This part is the mouth of a flameproof switchgear box in a coal mine, group I to IEC 60079-1, tested at 10 bar. Datum: the centre of the opening, on the plane where the door seats.

The door is 840 × 570 mm and 28 mm thick, with 20 mm corners. Twenty-six M16 screws hold it, 22 mm in from its edge, eight spaces along and five up; they reach 19 mm past the seat. An O-ring lies in the door, its groove starting 41 mm in from the edge and 5.5 mm wide. Flame must be stopped between the groove and the outside.

The box's walls are 20 mm thick and enclose 760 × 490 mm. They come up from behind. The machine's 12 mm side wall surrounds the joint, its outer face 5 mm behind the seat, with a window of 843 × 573 mm. Switchgear must pass in and out. We build six a year.

A flameproof joint lives on a wide, flat face that stays flat after welding. I flame-cut a single S355 ring, 840 × 570 mm outside with a 740 × 470 mm opening. Its 50 mm band covers the 41 mm flame path and the groove, with 3.5 mm to spare inside.

Thickness is 37 mm: 5 mm proud of the side wall, so a cutter can face it without touching the wall, 12 mm through the wall, and 20 mm behind it for the box's seams.

At 10 bar the door pulls with about 758 × 488 N, or 370 kN, which is 14 kN a screw before prying. The M16 threads are blind, because a through hole would cut into the seam between ring and box. They are 23 mm deep, two turns more than the screws use, and 8 mm of steel remains under the drill.

The ring is stress-relieved with the box, welded into the wall, and only then faced and tapped, to 0.05 mm flat and Ra 3.2. That face stays unpainted.

The model, in build123d:

```python
"""Door frame."""

from functools import cache
from build123d import *

PITCH = {3: 0.5, 6: 1, 10: 1.5, 12: 1.75, 16: 2, 20: 2.5, 24: 3}
DOOR = (840, 570)
DOOR_RIM = 50
DOOR_RIM_R = 30
DOOR_FRAME_T = 37
DOOR_BOLT_IN = 22
DOOR_BOLT_SPANS = (8, 5)
DOOR_TAP = 23
UNDER = (Align.CENTER, Align.CENTER, Align.MAX)
CUT = Mode.SUBTRACT


def tapped(d, depth, places):
    """Blind threads that point along -z of each place."""
    with Locations(*places):
        Cylinder(d / 2, depth, align=UNDER, mode=CUT)
        Cylinder((d - PITCH[d]) / 2, depth + 3 * PITCH[d], align=UNDER, mode=CUT)


def on_level(z, points, down=False):
    return [Location((*p, z), (180 * down, 0, 0)) for p in points]


DOOR_HOLES = [((i / DOOR_BOLT_SPANS[0] - 0.5) * (DOOR[0] - 2 * DOOR_BOLT_IN), (j / DOOR_BOLT_SPANS[1] - 0.5) * (DOOR[1] - 2 * DOOR_BOLT_IN))
              for i in range(DOOR_BOLT_SPANS[0] + 1) for j in range(DOOR_BOLT_SPANS[1] + 1) if i in (0, DOOR_BOLT_SPANS[0]) or j in (0, DOOR_BOLT_SPANS[1])]


def door_rim(inset, mode=Mode.ADD):
    RectangleRounded(DOOR[0] - 2 * inset, DOOR[1] - 2 * inset, DOOR_RIM + DOOR_RIM_R - inset, mode=mode)


@cache
def make_door_frame():
    """The cabinet's flange. The door is bolted down on its bare, greased face, metal to metal; the threads are blind.
    z = 0 is the ring's back; the door seats at z = 37, the plane of the brief's datum."""
    with BuildPart() as part:
        with BuildSketch():
            RectangleRounded(*DOOR, 20)
            door_rim(DOOR_RIM, CUT)
        extrude(amount=DOOR_FRAME_T)
        tapped(16, DOOR_TAP, on_level(DOOR_FRAME_T, DOOR_HOLES))
    return part.part


result = make_door_frame()
```
